In a bag gripper, an air cylinder swings a comb of tines open and shut, and this arm links the two. Its datum is the comb's shaft, with x outward and y up. The shaft's end is a 25 mm seat, 19.5 mm long, with a key on its +x side (8 mm wide, 18 mm long over its round ends, standing 3 mm out of the shaft) and a flat end cap held by six M4 screws on a 38 mm circle. The cylinder pushes with 750 N on a 12 mm pin at (−12, 113), in a bought bush of 14 mm outside and 20 mm length. Its fork is 20.6 mm wide inside. The comb's bar lies against a vertical face at x = 38, from y = −97 to −57, with two M8 screws at y = −87 and −67. Half the torque goes on through the shaft to the comb's far end. 400 a year.

All the connections lie in one plane, so a flat plate does the job. I take 20 mm of 6061-T6. It fills the fork with 0.6 mm to spare, suits the bush's length, and leaves 6 mm of metal each side of the M8 threads in its edge. A steel one would only add weight to the robot's hand.

The cylinder gives 750 × 0.113 = 85 N m. Half of it passes the key, which presses the aluminium with about 115 MPa, under half its yield. Bending stress in the arm is only a few MPa, so the outline simply flows from pin to shaft to bar with generous radii.

The profile is laser-cut. Laser edges are not good enough for fits, so the shaft's bore is made on the mill, the pin's bush seat is reamed and the keyway broached. The face for the bar is cut with 1 mm to spare and milled square: a laser cut leans by a few tenths over 20 mm, and the bar would seat on one edge. Six M4 threads round the bore take the end cap. Tumbling rounds the edges before painting.

The part in CadQuery (millimetres):

```python
"""Long lever."""

import math
import cadquery as cq

COMB_X = 194
COMB_Z = -138
COMB_SEAT_D = 25
LEAD = 1
KEY = (8, 7, 4)
LEVER_T = 20
LEVER_R = 45
LEVER_PIN = (-12, 113)
SWING_BUSH = (12, 14)
BAR_X = 232
BAR_Z = -215
BAR_H = 40
BAR_FACE, BAR_LOW, BAR_HIGH = BAR_X - COMB_X, BAR_Z - BAR_H / 2 - COMB_Z, BAR_Z + BAR_H / 2 - COMB_Z

# M8 x 25 bolts with a grip of 11
BAR_THREAD, BAR_PITCH, BAR_CORE = 8, 1.25, 6.8
BAR_THREAD_DEPTH = math.ceil(25 - 11 + 1.6 * BAR_PITCH)
BAR_CORE_DEPTH = BAR_THREAD_DEPTH + math.ceil(2 * BAR_PITCH)
LEVER_CAP_THREAD = 4


def keyway_sizes(d):
    """The width of a hub's keyway, and its top from the axis."""
    width, height, seat = KEY
    return width, d / 2 + height - seat + 0.2


x, y = LEVER_PIN

# a third number is the corner's radius
outline = [
    (BAR_FACE, BAR_LOW),
    (BAR_FACE, BAR_HIGH + 5),
    (LEVER_R, -15, 60),
    (LEVER_R, 15, 60),
    (x + 15, y + 18, 14),
    (x - 16, y + 18, 14),
    (-LEVER_R, 15, 80),
    (-LEVER_R, -15, 45),
    (12, BAR_LOW, 6),
]

arm = (
    cq.Workplane("XY", origin=(0, 0, -LEVER_T / 2))
    .polyline([point[:2] for point in outline])
    .close()
    .extrude(LEVER_T)
)
for u, v, radius in outline[2:]:
    arm = arm.edges(cq.selectors.NearestToPointSelector((u, v, 0))).fillet(radius)

# comb shaft seat with its lead-in, pin hole and cap screw threads
arm = (
    arm.faces(">Z")
    .workplane(origin=(0, 0, 0))
    .pushPoints([(0, 0)])
    .cskHole(COMB_SEAT_D, COMB_SEAT_D + 2 * LEAD, 90)
    .pushPoints([LEVER_PIN])
    .hole(SWING_BUSH[1])
    .polarArray(19, 30, 360, 6)
    .hole(LEVER_CAP_THREAD)
)

# keyway
width, top = keyway_sizes(COMB_SEAT_D)
arm = arm.cut(cq.Workplane("XY").box(top, width, LEVER_T, centered=(False, True, True)))

# threads for the bar's bolts
arm = (
    arm.copyWorkplane(cq.Workplane("YZ", origin=(BAR_FACE, BAR_Z - COMB_Z, 0)))
    .pushPoints([(-10, 0), (10, 0)])
    .cboreHole(BAR_CORE, BAR_THREAD, BAR_THREAD_DEPTH, BAR_CORE_DEPTH)
)

result = arm
```
